Air leaves a small diaphragm pump through a silencer under its floor. The fitting we need joins the exhaust hose, inside the case, to that silencer.

- The floor is 1.2 mm steel with an 11.8 mm hole. The hole's axis is vertical.
- The silencer comes from below. It has a G1/8 thread 6 mm long and a 14 mm hexagon that seats against the floor's underside.
- The hose has a 6 mm bore and 10 mm outside diameter. It comes from above and is tied on.
- The silencer is unscrewed from outside for washing. The fitting must stay in its hole meanwhile, with the case closed.
- Flow is 10 L/min of air with water vapour, which may condense here.
- Room temperature is 5 to 40 °C, and runs last up to four hours.
- Yearly need: 3,000.

Condensed water can stand in this fitting, so it is brass, turned from 14 mm hexagon bar. The flats let a spanner hold it while the silencer is first fitted.

Epoxy holds the fitting in the floor, and the silencer clamps it as well. The hexagon rests on the floor from inside, and a spigot 11.5 mm across drops into the hole. The spigot is 0.9 mm long in a 1.2 mm floor, so the silencer's hexagon meets the floor first and clamps it. A spigot longer than the floor is thick would meet the silencer first and leave the epoxy to hold alone. With the silencer out, the spigot stops the fitting from moving sideways, but without a bond only the tied hose would hold it down. The hose is soft, so a light push while the silencer is put back would lift the spigot its 0.9 mm out of the hole, and the fitting could turn with the silencer. The hexagon is therefore bonded to the floor with epoxy, on a ring of bare steel 14 mm across. Its seat, 13.6 mm across round the 11.8 mm hole, is 36 mm²; at a cautious 5 N/mm² that holds 180 N and 1.1 Nm, enough for a silencer tightened by hand. A spanner on the silencer could break the bond, so the instructions must ask for fingers only. The epoxy sets before the silencer first goes in, or it could glue the thread. The bare ring is asked of the floor's designer, to be masked when the floor is painted; epoxy squeezed out from under the hexagon covers its edge against rust. Washing with the case closed is still to be tested.

The G1/8 thread is tapped 8.5 mm deep. The silencer enters 5.7 mm, which leaves three pitches spare, so it seats on the floor before it runs out of thread.

On top is a barb 10 mm long with two 7 mm teeth, which stretch the 6 mm hose. The bore is 4 mm: 167 cm³/s through 12.6 mm² is 13 m/s on average. That leaves a wall of about 1 mm at the barb's root.

The model, in CadQuery:

```python
"""Exhaust fitting. Stands in the floor, its hexagon bonded down with epoxy; the silencer screws in from below, and comes out for washing."""

from math import cos, radians, tan
import cadquery as cq

G18_D = 9.73
G18_CORE = 8.8
G18_MOUTH = 10
ADAPTER_AF = 14
TAP_ROOM = 1.5
MAIN_BARB = (6.1, 7, 10, 2)
BULKHEAD_BORE = 4
EXHAUST_L = 12
EXHAUST_TAP = 8.5
SPIGOT_D = 11.5
SPIGOT_H = 0.9


def turned(points):
    """A profile of (radius, z) points, revolved about z."""
    return cq.Workplane("XZ").polyline(points).close().revolve(360, (0, 0, 0), (0, 1, 0))


def hexagon(af, z0, z1):
    """A hexagon with its corners turned off at 30 degrees."""
    drop = af / 4 * tan(radians(30)) / 2
    face, beyond = af / 2 - 0.2, af / 2 - 0.2 + af / 8
    return (
        cq.Workplane("XY", origin=(0, 0, z0))
        .polygon(6, af / cos(radians(30)))
        .extrude(z1 - z0)
        .intersect(turned([(0, z0), (face, z0), (beyond, z0 + drop), (beyond, z1 - drop), (face, z1), (0, z1)]))
    )


def barb_points(barb, z):
    """A barb that stands on z, from its tip down. The backs of the teeth slope at 45 degrees."""
    root, crest, length, teeth = barb
    pitch, back = length / (teeth + 0.5), (crest - root) / 2
    points = [(root / 2, z + length)]
    for k in range(1, teeth + 1):
        points += [(crest / 2, z + length - k * pitch + back), (root / 2, z + length - k * pitch)]
    return points + [(root / 2, z)]


def hose_barb(barb, z):
    return turned([(0, z + barb[2]), *barb_points(barb, z), (0, z)])


def pipe_socket(tap):
    """G1/8, tapped three pitches deeper than its mate goes in."""
    return turned([(0, 0), (G18_MOUTH / 2, 0), (G18_D / 2, (G18_MOUTH - G18_D) / 2), (G18_D / 2, tap), (G18_CORE / 2, tap), (G18_CORE / 2, tap + TAP_ROOM), (0, tap + TAP_ROOM)])


exhaust = (
    hexagon(ADAPTER_AF, SPIGOT_H, EXHAUST_L)
    .union(cq.Workplane("XY").circle(SPIGOT_D / 2).extrude(SPIGOT_H))
    .union(hose_barb(MAIN_BARB, EXHAUST_L))
    .cut(pipe_socket(EXHAUST_TAP))
    .faces(">Z")
    .workplane(origin=(0, 0, 0))
    .hole(BULKHEAD_BORE)
)

result = exhaust
```
